A door hangs on this upright, in the front of a TV cabinet. It fits between two rails 434 mm apart, both 45 mm deep with their faces at y = 0. Each has two 8 mm dowel holes, 14 deep, midway across the upright's width, at y = 10.5 and 34.5. Take z from the lower rail.

The door is on its left, with a 2.5 mm gap. It uses two 75 x 40 x 1.5 mm butt hinges with 5 mm corners and 6.5 mm knuckles, centred at z = 94 and 340. Their pins stand 3.25 mm ahead of the face, in the middle of the gap. The 3.5 x 20 screws lie 11.8 mm behind the pin, at the hinge's middle and 28 mm either side.

Behind, at y = 45, a 15 mm partition lies flush with the right face. Its 6 mm dowels project 10 mm at z = 57, 217 and 377. A 5 mm shelf pin enters the right face 7.5 mm at y = 30, z = 207.

A child on the door, with the door's own weight, pulls the upper hinge with 340 N. Keep the width under 40 mm. 1,500 a year.

Hinge screws decide this piece. The direction of the 340 N turns with the door. It is worst with the door nearly shut, when it pries the leaf out about its back edge. The pin is 20 mm from that edge and the screws only 8.2 mm, so the three take 340 x 20 / 8.2 = 829 N, about 276 N each. Solid pine with upright grain gives them side grain to grip. With 15 mm of thread and a specific gravity of 0.42, a screw pulls out at about 108 x 0.42² x 3.5 x 15 = 1,000 N, so they hold. At 28 mm wide, it leaves 7 mm beyond the pilots, which are 19 mm deep from the bottom of a recess.

Each hinge leaf is let in by 2 mm. That is half of the 6.5 mm knuckle less the 2.5 mm gap, so the door shuts to the right gap without packing. The recess is 76 mm long and runs 17.25 mm back from the face, giving the leaf 0.5 mm of play. Its corners have a 5.5 mm radius, which a router leaves anyway.

Two 8 mm dowels at each end stop the stile from twisting. Their holes are 18 mm deep, for 30 mm dowels. The partition's dowels enter on its own centre line, 6.5 mm right of the stile's. The shelf pin's hole is 9.5 mm deep, so the collar seats.

CAD program (CadQuery, mm):

```python
"""Right stile; here z runs from its middle, 217 mm above the lower rail."""

import cadquery as cq

HEIGHT = 660
LEG_H = 152
TOP_T = 22
PANEL_T = 15  # shelf and partition
LOWER_H, UPPER_H = 30, 22
RAIL_W = 45  # front to back
PLAY = 0.5  # round the hinge leaves
CUPBOARD_W, STILE_W = 660, 28
STILE_X = (CUPBOARD_W + STILE_W) / 2
PARTITION_X = STILE_X + (STILE_W - PANEL_T) / 2
FLOOR_Z, TOP_Z = LEG_H + LOWER_H, HEIGHT - TOP_T
PANEL_H = TOP_Z - FLOOR_Z
OPENING_H = PANEL_H - UPPER_H
SHELF_PIN_D = 5
SHELF_PIN_IN = 7.5
FRONT_PIN_Y = 30
SHELF_PIN_Z = (OPENING_H - PANEL_T - SHELF_PIN_D) / 2
GAP = 2.5
HINGE_L = 75
HINGE_W = 40
HINGE_T = 1.5
HINGE_R = 5
KNUCKLE = 6.5
HINGE_HOLE_Y, HINGE_HOLE_ZS = 11.8, (-28, 0, 28)
HINGE_ZS = (-123, 123)
HINGE_Y = -KNUCKLE / 2
HINGE_SCREW_Y = HINGE_Y + HINGE_HOLE_Y
RECESS, RECESS_L, RECESS_W = (KNUCKLE - GAP) / 2, HINGE_L + 2 * PLAY, HINGE_Y + HINGE_W / 2 + PLAY  # each leaf is let in
DOWEL_L, FRAME_DOWEL, PANEL_DOWEL = 30, 8, 6
IN_FACE = {FRAME_DOWEL: 13, PANEL_DOWEL: 10}  # the rest goes into an end or edge
RAIL_DOWELS = (-12, 12)  # from the middle of a rail
EDGE_DOWEL_ZS = [OPENING_H / 2 + k * 160 for k in (-1, 0, 1)]
HINGE_SCREW = (3.5, 20)
PILOT = {4: 2.8, 3.5: 2.5, 3: 2, 2.9: 2}
SIDES = (1, -1)


def stile_recesses():
    return (
        cq.Workplane("YZ", origin=(-STILE_W / 2, 0, 0))
        .pushPoints([(0, z) for z in HINGE_ZS])
        .rect(2 * RECESS_W, RECESS_L)
        .extrude(RECESS)
        .edges("|X")
        .fillet(HINGE_R + PLAY)
    )


stile = cq.Workplane("XY").box(STILE_W, RAIL_W, OPENING_H, centered=(True, False, True))
stile = stile.cut(stile_recesses())

hinge_pilots = (
    cq.Workplane("YZ", origin=(RECESS - STILE_W / 2, 0, 0))
    .pushPoints([(HINGE_SCREW_Y, z + k) for z in HINGE_ZS for k in HINGE_HOLE_ZS])
    .circle(PILOT[HINGE_SCREW[0]] / 2)
    .extrude(HINGE_SCREW[1] - HINGE_T + 0.5)
)
stile = stile.cut(hinge_pilots)

for s in SIDES:
    end_dowels = (
        cq.Workplane("XY", origin=(0, 0, s * OPENING_H / 2))
        .pushPoints([(0, RAIL_W / 2 + k) for k in RAIL_DOWELS])
        .circle(FRAME_DOWEL / 2)
        .extrude(-s * (DOWEL_L - IN_FACE[FRAME_DOWEL] + 1))
    )
    stile = stile.cut(end_dowels)

face_dowels = (
    cq.Workplane("XZ", origin=(0, RAIL_W, 0))
    .pushPoints([(PARTITION_X - STILE_X, z - OPENING_H / 2) for z in EDGE_DOWEL_ZS])
    .circle(PANEL_DOWEL / 2)
    .extrude(IN_FACE[PANEL_DOWEL] + 1)
)
stile = stile.cut(face_dowels)

shelf_pin = (
    cq.Workplane("YZ", origin=(STILE_W / 2, 0, 0))
    .center(FRONT_PIN_Y, SHELF_PIN_Z - OPENING_H / 2)
    .circle(SHELF_PIN_D / 2)
    .extrude(-(SHELF_PIN_IN + 2))
)
stile = stile.cut(shelf_pin)

result = stile
```
